- What it is for: the left wing of a toy car that should look like a creature. It points back and outward above the rear wheel, and children turn it by hand.
- Held only at its root, by one pin whose axis runs along the wing. From the pin's joint plane: collar 6 mm across and 0.85 mm long, shank 4.76 mm with friction ribs to 4.92, lips of 5.5 mm opening from 7.05 mm on.
- The pin grows out of a round eye whose surface ends 0.3 mm short of that plane. The wing must not rub on it.
- Up to 65 mm from the plane, the wing stays within the car's length.
- Owners will want to add other pieces of the 8 mm grid to it.
- It falls with the car from a 0.75 m table, and children handle its edges.
- 10,000 a year.

A light shell with one solid root suits a piece that hangs on a single pin. It is ABS, injection moulded, with slides at the root and the back for the pin holes.

The skin is 1.3 mm thick and 54 mm long. It curves from a flat back edge over one large arc to a round nose, which stiffens it without ribs. The outline narrows to a tip 4.5 mm wide, so it doesn't end in a point. Left square, the skin's edges and corners would be hard just where children hold them. So both its edges are rounded by 0.5 mm all the way from the tube under the nose, round the tip, to the bar with the back holes. The tip's two corners and the one where the lower edge turns toward the tip are rounded by 2 mm. The 9 mm gap in the back edge, between the root and that bar, stays square: it lies 3.8 mm inside the outline. So do the root's edges, the short lower edge between the root and the tube, and the bar's own edges, which make up 24 mm of the back edge. Children can reach these, and they are as square as those of the grid's beams.

The root is a block 6.9 mm deep and starts 0.2 mm off the joint plane, clear of the eye. Its hole has ledges 6.2 mm apart, so the collar seats and the lips catch 7.1 mm from the plane. The block is hollowed between its two pin holes to keep the walls thin.

For additions there are three pin holes along the back, 8 mm apart, and an upright one under the nose. They keep to the grid as counted from the joint plane: the upright one lies 12 mm from it, the others 20, 28 and 36 mm. Counted from the root's face, all four would lie 0.2 mm too far out, which would strain a piece that is also pinned to the root's free hole. With one root pin, only friction holds the pose.

CAD program (CadQuery, mm):

```python
"""Left wing. y runs along the root pin's axis from the root's face, so the pin's joint plane lies at y = -0.2. The nose is toward +x, the top toward +z."""

import math
import cadquery as cq

PITCH = 8
BEAM_W, BEAM_H = 7.4, 7.8
HOLE, CBORE, CBORE_DEEP = 4.9, 6.2, 0.8  # the grid's standard pin hole
CATCH = BEAM_H / 2 - CBORE_DEEP  # from a beam's middle to the counterbore's floor, where a pin's lip catches
RING, WALL, TIE, POCKET_DEEP, POCKET_R = 7.5, 0.95, 1.8, 2.9, 0.3
DRAFT, BORE_DRAFT = 1, 0.6
SLOPE = math.tan(math.radians(DRAFT))
BORE_SLOPE = math.tan(math.radians(BORE_DRAFT))
HOLE_MOUTH = [(HOLE / 2, CATCH), (CBORE / 2 - 0.02, CATCH), (CBORE / 2, PITCH / 2), (0, PITCH / 2)]
RELIEF_W = 1.1  # room for a pin's lip behind a hole
PANEL_R, SKIN, PANEL_FLAT = 3.8, 1.3, 2
NOSE_X, NOSE_Z = 2 * PITCH, -PITCH
BETWEEN = ((NOSE_X - PANEL_FLAT) ** 2 + NOSE_Z**2) / (-2 * NOSE_Z)  # from the large arc's centre, at (PANEL_FLAT, -BETWEEN), to the nose's
PANEL_END = 6.9
RELIEF = 2.85  # the height of the lip's room under the skin
ARCH_DEEP, NOSE_TUBE, NOSE_TUBE_SET = 5.6, 8, 0.3  # the tube stands back from the nose to stay inside it
ARCH_CORNER = 0.5
WING_LONG, WING_TUBE_Y, WING_HOLES_Y = 54, 11.8, (19.8, 27.8, 35.8)  # the holes lie 12, 20, 28 and 36 from the joint plane
WING_PLAN = [(0, WING_TUBE_Y), (21, WING_TUBE_Y), (21, 39), (1, WING_LONG), (-3.5, WING_LONG), (-3.7, 39), (0, 39)]  # the skin beyond the root, with its tip on the flat
WING_EDGE = [(19, 12, -5.8), (15, 44, -1), (4, 12, -14)]  # the plane of the wing's lower edge
WING_ROUND, WING_CORNER = 0.5, 2  # radii of the skin's free edges and of its outline's corners, for children's hands


def turned(profile):
    """A solid of revolution about z from its (radius, height) corners."""
    return cq.Workplane("XZ").polyline(profile).close().revolve(360, (0, 0, 0), (0, 1, 0))


def entry_hole():
    """The room of a pin hole that is counterbored at its +z end only."""
    return turned([(0, -CATCH - 0.1), (HOLE / 2 - CATCH * BORE_SLOPE, -CATCH - 0.1), (HOLE / 2 + CATCH * BORE_SLOPE, CATCH), *HOLE_MOUTH[1:]])


def pockets(holes):
    """The three-cornered pockets that core out a row of holes."""
    back = cq.Workplane("YZ", origin=(-PANEL_R, 0, 0))
    return (
        back.rect((holes - 1) * PITCH, BEAM_W - 2 * WALL).extrude(POCKET_DEEP)
        .cut(back.rarray(PITCH, 1, holes, 1).circle(RING / 2).extrude(POCKET_DEEP))
        .cut(back.rect((holes + 1) * PITCH, TIE).extrude(POCKET_DEEP))
        .edges("|X").fillet(POCKET_R)
    )


def crown(inset=0):
    """The section under a panel's curved face: a flat, one large arc and the round nose."""
    nose = PANEL_R - inset
    blend = (NOSE_X + nose * (NOSE_X - PANEL_FLAT) / BETWEEN, NOSE_Z + nose * (BETWEEN + NOSE_Z) / BETWEEN)
    return (
        cq.Workplane("XZ")
        .moveTo(NOSE_X + nose, NOSE_Z)
        .lineTo(0, NOSE_Z)
        .lineTo(0, nose)
        .lineTo(PANEL_FLAT, nose)
        .radiusArc(blend, BETWEEN + nose)
        .radiusArc((NOSE_X + nose, NOSE_Z), nose)
        .close()
    )


def panel_skin(long):
    return crown().extrude(-long).cut(crown(SKIN).extrude(-long))


def arch_section(deep):
    """The outline of the hollow arch at a depth from the end's face, with its two lower corners rounded."""
    inset = deep * SLOPE
    ring, roof, corner = PANEL_R + inset, BETWEEN + PANEL_R - SKIN - inset, ARCH_CORNER - inset
    floor = SKIN - PANEL_R + inset
    # the centres of the rounded corners
    z = floor + corner
    back = math.sqrt((ring + corner) ** 2 - z**2)
    reach = math.sqrt((roof - corner) ** 2 - (z + BETWEEN) ** 2)
    # the sharp corner where the ring meets the roof
    apart = math.hypot(PANEL_FLAT, BETWEEN)
    along = (ring**2 - roof**2 + apart**2) / (2 * apart)
    across = math.sqrt(ring**2 - along**2)
    top = ((along * PANEL_FLAT + across * BETWEEN) / apart, (across * PANEL_FLAT - along * BETWEEN) / apart)
    out, down = roof / (roof - corner), ring / (ring + corner)
    return (
        cq.Workplane("XZ", origin=(0, deep, 0))
        .moveTo(back, floor)
        .lineTo(PANEL_FLAT + reach, floor)
        .radiusArc((PANEL_FLAT + reach * out, (z + BETWEEN) * out - BETWEEN), -corner)
        .radiusArc(top, -roof)
        .radiusArc((back * down, z * down), ring)
        .radiusArc((back, floor), -corner)
        .close()
        .val()
    )


def panel_end():
    """The block at a panel's end, from y = 0 inward: two pin holes and the hollow arch between them."""
    below = (
        cq.Workplane("XZ")
        .polyline([(0, NOSE_Z), (NOSE_X - PANEL_R, NOSE_Z), (NOSE_X - PANEL_R - 0.2, -PANEL_R), (0, -PANEL_R)])
        .close()
        .extrude(-PANEL_END)
    )
    rings = cq.Workplane("XZ").pushPoints([(0, 0), (NOSE_X, NOSE_Z)]).circle(PANEL_R).extrude(-PANEL_END)
    inner = (  # draft on the inner face
        cq.Workplane("YZ")
        .polyline([(PANEL_END, 0), (PANEL_END - 0.2, -2 * PITCH), (PITCH, -2 * PITCH), (PITCH, 0)])
        .close()
        .extrude(2 * NOSE_X, both=True)
    )
    arch = cq.Workplane(obj=cq.Solid.makeLoft([arch_section(0), arch_section(ARCH_DEEP)], True))
    return crown().extrude(-PANEL_END).cut(below).union(rings).cut(inner).cut(arch)


def panel_end_holes():
    """The room of the end block's pin holes, with the slot behind the back one in which its pin's lips open."""
    hole = entry_hole().rotate((0, 0, 0), (1, 0, 0), 90).translate((0, PANEL_END - CATCH, 0))
    slot = cq.Workplane(origin=(0, PANEL_END, RELIEF - PITCH)).box(CBORE, RELIEF_W, PITCH, centered=(True, False, False))
    # keeps the tip of a pin in the nose's hole clear of the tube
    tip = cq.Workplane("XZ", origin=(NOSE_X, PANEL_END, NOSE_Z)).circle(HOLE / 2 - 0.05).extrude(RELIEF_W, both=True)
    return hole.union(hole.translate((NOSE_X, 0, NOSE_Z))).union(slot).union(tip)


def nose_tube():
    """An upright tube under the nose, trimmed to the panel's face."""
    tube = turned([(0, 0), (NOSE_TUBE / 2, 0), (NOSE_TUBE / 2 + 0.3, 2 * PITCH), (0, 2 * PITCH)])
    below = cq.Workplane().box(2 * PITCH, 2 * PITCH, PITCH).translate((NOSE_X, 0, NOSE_Z - PITCH / 2))
    return (
        tube.translate((NOSE_X - NOSE_TUBE_SET, 0, NOSE_Z - BEAM_H / 2))
        .intersect(crown(0.05).extrude(PITCH, both=True).union(below))
    )


def scoop():
    """The room of an upright pin hole whose upper counterbore runs out through the panel's face."""
    return turned([*[(r, -z) for r, z in HOLE_MOUTH[::-1]], (HOLE / 2 - CATCH * BORE_SLOPE, 0), *HOLE_MOUTH[:2], (CBORE / 2 + 0.12, 1.5 * PITCH), (0, 1.5 * PITCH)])


def back_row(holes):
    """The bar along a panel's back, centred on the origin, before its holes are cut."""
    long = (holes - 1) * PITCH + 2 * PANEL_R
    upper = cq.Workplane("YZ", origin=(-PANEL_R, 0, PANEL_R / 2)).rect(long, PANEL_R).extrude(PANEL_R + CATCH)
    front = (
        cq.Workplane("XZ")
        .polyline([(CATCH, PANEL_R), (CATCH, RELIEF), (CATCH - 0.12, -PANEL_R), (PITCH, -PANEL_R), (PITCH, PANEL_R)])
        .close()
        .extrude(holes * PITCH, both=True)
    )
    return (
        cq.Workplane("YZ", origin=(-PANEL_R, 0, 0))
        .slot2D(long, 2 * PANEL_R)
        .extrude(PANEL_R + CATCH)
        .union(upper)
        .cut(front)
        .cut(cq.Workplane(origin=(0, 0, RELIEF)).box(PITCH, holes * PITCH, PITCH, centered=(False, True, False)))
    )


def back_holes(holes):
    """The room of the back row's holes, pockets and lip slots."""
    width, spread = RELIEF_W + 0.1, 2 * PITCH * SLOPE
    room = (  # the lip slots widen downward
        cq.Workplane(origin=(CATCH - 0.1 + width / 2, 0, RELIEF - PITCH))
        .rarray(1, PITCH, 1, holes)
        .rect(width + spread, CBORE + spread)
        .extrude(PITCH, taper=DRAFT)
    )
    hole = entry_hole().rotate((0, 0, 0), (0, 1, 0), -90)
    for k in range(holes):
        room = room.union(hole.translate((0, (k - (holes - 1) / 2) * PITCH, 0)))
    return room.union(pockets(holes))


def wing_outline():
    """The room that trims the wing's skin to its plan and its lower edge."""
    start, end, inward = (cq.Vector(*point) for point in WING_EDGE)
    below = cq.Workplane(cq.Plane(origin=start, normal=(inward - start).cross(end - start))).rect(300, 300).extrude(100)
    return (
        cq.Workplane(origin=(0, 0, -3 * PITCH))
        .polyline(WING_PLAN)
        .close()
        .extrude(6 * PITCH)
        .cut(below)
        .edges(cq.selectors.NearestToPointSelector(WING_EDGE[1]))
        .fillet(WING_CORNER)  # where the lower edge turns toward the tip
    )


def make_left_wing():
    flat = (
        cq.Workplane(origin=(-PANEL_R, WING_HOLES_Y[0] - PANEL_R, PANEL_R - SKIN))
        .box(PANEL_R, WING_LONG, SKIN, centered=False)
    )
    wing = (
        panel_skin(WING_LONG + 1)  # the plan trims it
        .union(flat)
        .intersect(wing_outline())
        .edges("|Z and >Y").fillet(WING_CORNER)  # the tip's two corners
        .edges("|X and >Y").fillet(WING_ROUND)  # from the tip it runs on along all the free edges
    )
    return (
        wing.union(panel_skin(WING_TUBE_Y))
        .union(panel_end())
        .union(back_row(3).translate((0, WING_HOLES_Y[1], 0)))
        .union(nose_tube().translate((0, WING_TUBE_Y, 0)))
        .cut(panel_end_holes())
        .cut(back_holes(3).translate((0, WING_HOLES_Y[1], 0)))
        .cut(scoop().translate((NOSE_X, WING_TUBE_Y, NOSE_Z)))
    )


result = make_left_wing()
```
